- Closes the right end of a cleaning roller's frame and carries the roller's motor, gears and bearing.
- Datum: roller axis at the frame's end face; x forward, y up, z outward.
- Frame end: 45 mm wide, flat foot at y −14, round top of 22.5 mm radius; screw holes for 2.6 mm screws at (24.8, 0) and (6, 24.8).
- Roller bush: 8 × 11 × 5 mm, z −3 to 2. The roller's end lies at z −4.
- Idler: 2 mm pin at (−16.4, 7.0), also held by the gear cover.
- Motor: on the inner side at (−35.1, 14.9), 77 g, 10 mm boss, two M2.5 threads 16 mm apart, square to the line of centres.
- Gears start at z 2.3. Their cover has inside radii of 14.3, 15.9 and 11.4 round the three axes, and a third screw at (−35, 32.5).
- Peak roller torque 0.14 N m; dust, a warm motor.
- 120,000 yearly.

Both gear centre distances, 17.85 and 20.3 mm, depend on this one part. I put all three axes in a single moulding of glass-filled nylon, which stays stiff beside a warm motor.

The gears leave 2.3 mm, so the plate is 2 mm thick. Its outline joins the frame's end to the gear cover's, with an ear at each screw.

Where 2 mm is too short, bosses go inward. A 13.4 mm boss reaches z −2.6 round the bush and still clears the roller. A 5.2 mm boss gives the cover's own screw 6.5 mm of depth.

At peak torque the idler pin sees about 0.14 / 0.0133 = 10.5 N from the roller's gear and 3.3 N from the motor's side. It is pressed into a 1.98 mm hole with a closed bottom, and the cover holds its other end. A 10.1 mm hole centres the motor.

The part in OpenSCAD (millimetres):

```openscad
// Roller gear plate.

$fn = 128;

WALL = 2;
DRAFT = 0.6;
LEAD_IN = 0.4;
TIGHT = 0.08;
SCREW = 2.6;
PILOT = 0.8;
ROLLER_Z = 19;
HOOD_R = 22.5;
HOOD_LOW = 5;
ROLLER_STAGES = [[0.7, 16, 42], [0.7, 13, 38]];  // 7.7 to 1
STAGE_REACH = [for (s = ROLLER_STAGES) s[0] * (s[1] + s[2]) / 2];
ROLLER_SHAFTS = [STAGE_REACH[0] + STAGE_REACH[1], STAGE_REACH[1], 0];
TRAIN_ANGLE = 157;
ROLLER_SCREWS = [[24.8, 0], [6, 24.8], [-35, 32.5]];
EAR_ANCHORS = [[11, 0], [0, 11], [-30, 20]];
eps = 0.01;

function polar(r, angle, about = [0, 0]) = about + r * [cos(angle), sin(angle)];
function taper(length) = abs(length) * tan(DRAFT);

PIN_D = 2;
TRAIN = [for (reach = ROLLER_SHAFTS) polar(reach, TRAIN_ANGLE)];
ROLLER_MOTOR_SCREWS = [for (s = [1, -1]) polar(8, TRAIN_ANGLE + s * 90, TRAIN[0])];

module disc(at, r) {
    translate(at) circle(r);
}

module rod(at, d, z0, z1) {
    translate([at[0], at[1], z0]) cylinder(d = d, h = z1 - z0);
}

// A boss under the plate, widening towards its root at z = 0.
module boss(at, top, d) {
    translate([at[0], at[1], top])
        cylinder(r1 = d / 2, r2 = d / 2 + taper(top - eps), h = eps - top);
}

// A drafted seat with a lead-in at its mouth, whose far end is a short straight land.
module bush_seat(d, mouth, end) {
    land = end + 2;
    neck = mouth - LEAD_IN;
    r = (d - TIGHT) / 2;
    neck_r = r + taper(neck - land);
    rotate_extrude()
        polygon([
            [0, end - eps],
            [r, end - eps],
            [r, land],
            [neck_r, neck],
            [neck_r + LEAD_IN + eps, mouth + eps],
            [0, mouth + eps]
        ]);
}

// A screw pilot, narrowing downwards from its mouth.
module pilot(at, mouth, end) {
    r = PILOT * SCREW / 2;
    translate([at[0], at[1], end - eps])
        cylinder(r1 = r - taper(mouth - end), r2 = r, h = mouth - end + 2 * eps);
}

module train_shape(grow = 0) {
    hull() {
        disc(TRAIN[2], 14.3 + grow);
        disc(TRAIN[1], 15.9 + grow);
        disc(TRAIN[0], 11.4 + grow);
    }
}

module train_ears() {
    for (k = [0 : 2])
        hull() {
            disc(ROLLER_SCREWS[k], 3.2);
            disc(EAR_ANCHORS[k], 5);
        }
}

module end_shape() {
    polygon([
        [-HOOD_R, HOOD_LOW - ROLLER_Z],
        [HOOD_R, HOOD_LOW - ROLLER_Z],
        for (a = [0 : 2 : 180]) polar(HOOD_R, a)
    ]);
}

difference() {
    union() {
        linear_extrude(WALL) {
            train_shape(1.7);
            end_shape();
            train_ears();
        }
        rod([0, 0], 13.4, -2.6, eps);
        rod(TRAIN[1], 4.4, -0.9, eps);
        boss(ROLLER_SCREWS[2], -4.5, 5.2);
    }
    bush_seat(11, WALL, -2.6);
    // The pin hole is blind, closed by its boss.
    rod(TRAIN[1], PIN_D - 0.02, 0, WALL + eps);
    rod(TRAIN[0], 10.1, -eps, WALL + eps);
    for (at = ROLLER_MOTOR_SCREWS) rod(at, 2.8, -eps, WALL + eps);
    for (k = [0, 1]) rod(ROLLER_SCREWS[k], SCREW + 0.3, -eps, WALL + eps);
    pilot(ROLLER_SCREWS[2], WALL, -4.5);
}
```
